- Front of the tilting eye of a toy drone's camera: it holds the lens module and turns in the camera's case. 50,000 a year.
- Datum: centre of the tilt axis, which runs along x; lens looks to −y; mm.
- Module, fitted from behind: square holder 5.5 x 5.5 x 3.3 deep, then a barrel 5.0 in diameter and 2.3 long. It must look straight ahead.
- Case cheeks: at least 15.0 apart, with bearings 2.4 in diameter out to x ±9.6. Next to the head each has a seat 3.7 in diameter out to x ±8.6, for a 2 x 1 O-ring that gives the friction.
- A cover closes the back at y 0. It is a hollow half drum, 3.1 in radius inside, which takes the rear 0.9 of the holder, and has notches 2.3 in diameter for the trunnions.
- Case brow: above and below z ±4.6, from y 1.4 backward.
- Travel: 10° up, 30° down, set by a finger.

The eye must turn stiffly and hold its module square. I mould it in ABS, drawn along the lens and parted through the tilt axis. The trunnions then lie half in each side of the mould and need no slides.

The body is a box 14.6 x 8.6 mm and 3.6 deep, with 1.2 mm walls. That leaves at least 0.2 mm to each cheek, and its rear edges, 4.3 mm from the axis, pass inside the brow's 4.6 at every tilt. The trunnions are 2.2 mm in diameter and length. They stretch the O-rings a little, and the 3.7 mm seats squeeze the cord by about a fifth.

Inside, two ribs 5.56 mm apart keep the holder level, and a 5.1 mm bore takes the barrel. A round bezel, about 8.4 mm across, stands 2.4 mm forward to cover it, with a 2.4 mm aperture in a shallow dished ring.

The part in CadQuery (millimetres):

```python
"""Lens head."""

import cadquery as cq

WALL = 1.0
CASE_WALL = 1.2
DRAFT = 1.0
PLAY = 0.2  # chamfer on the ends of the trunnions
LEAD_IN = 0.3
BOTH = (1, -1)
HEAD_W, HEAD_H, HEAD_DEPTH = 14.6, 8.6, 3.6
BEZEL_D, BEZEL_L, APERTURE_D, APERTURE_RING = 8.4, 2.4, 2.4, (3.6, 0.4)
TRUNNION_D, TRUNNION_L = 2.2, 2.2
LENS_HOLDER, LENS_BARREL = (5.5, 3.3, 5.5), (5.0, 2.3)  # module with a 1/9 inch sensor
LENS_RIB_H, LENS_PLAY = 1.8, 0.06  # two ribs keep the holder level


def rounded_rect(width, height, radius):
    return cq.Sketch().rect(width, height).vertices().fillet(radius)


def head_room():
    room = (
        cq.Workplane("XZ")
        .placeSketch(rounded_rect(HEAD_W - 2 * CASE_WALL, HEAD_H - 2 * CASE_WALL, LEAD_IN))
        .extrude(HEAD_DEPTH - CASE_WALL, taper=DRAFT)
    )
    ribs = (
        cq.Workplane("XY", origin=(0, CASE_WALL - HEAD_DEPTH, 0))
        .rarray(LENS_HOLDER[0] + LENS_PLAY + WALL, 1, 2, 1)
        .box(WALL, LENS_RIB_H, HEAD_H, centered=(True, False, True))
    )
    barrel = (
        cq.Workplane("XZ")
        .circle((LENS_BARREL[0] + 0.1) / 2)
        .extrude(HEAD_DEPTH + BEZEL_L - CASE_WALL)
    )
    return room.cut(ribs).union(barrel)


def make_lens_head():
    head = (
        cq.Workplane("XZ")
        .placeSketch(rounded_rect(HEAD_W, HEAD_H, 0.6))
        .extrude(HEAD_DEPTH, taper=DRAFT)
        .faces("<Y").edges().fillet(0.4)
    )
    bezel = (
        cq.Workplane("XZ")
        .circle(BEZEL_D / 2 + 0.05)
        .extrude(HEAD_DEPTH + BEZEL_L, taper=DRAFT)
    )
    head = head.union(bezel).faces("<Y").edges().fillet(0.4)
    head = head.cut(head_room())
    aperture = cq.Workplane("XZ").circle(APERTURE_D / 2).extrude(HEAD_DEPTH + BEZEL_L)
    ring = (
        cq.Workplane("XZ", origin=(0, -(HEAD_DEPTH + BEZEL_L), 0))
        .circle(APERTURE_RING[0] / 2)
        .extrude(-APERTURE_RING[1], taper=30)
    )
    head = head.cut(aperture).cut(ring)
    for side in BOTH:
        trunnion = (
            cq.Workplane("YZ", origin=(side * (HEAD_W / 2 - CASE_WALL), 0, 0))
            .circle(TRUNNION_D / 2)
            .extrude(side * (CASE_WALL + TRUNNION_L))
        )
        head = head.union(trunnion)
    return head.faces("<X or >X").edges().chamfer(PLAY)


result = make_lens_head()
```
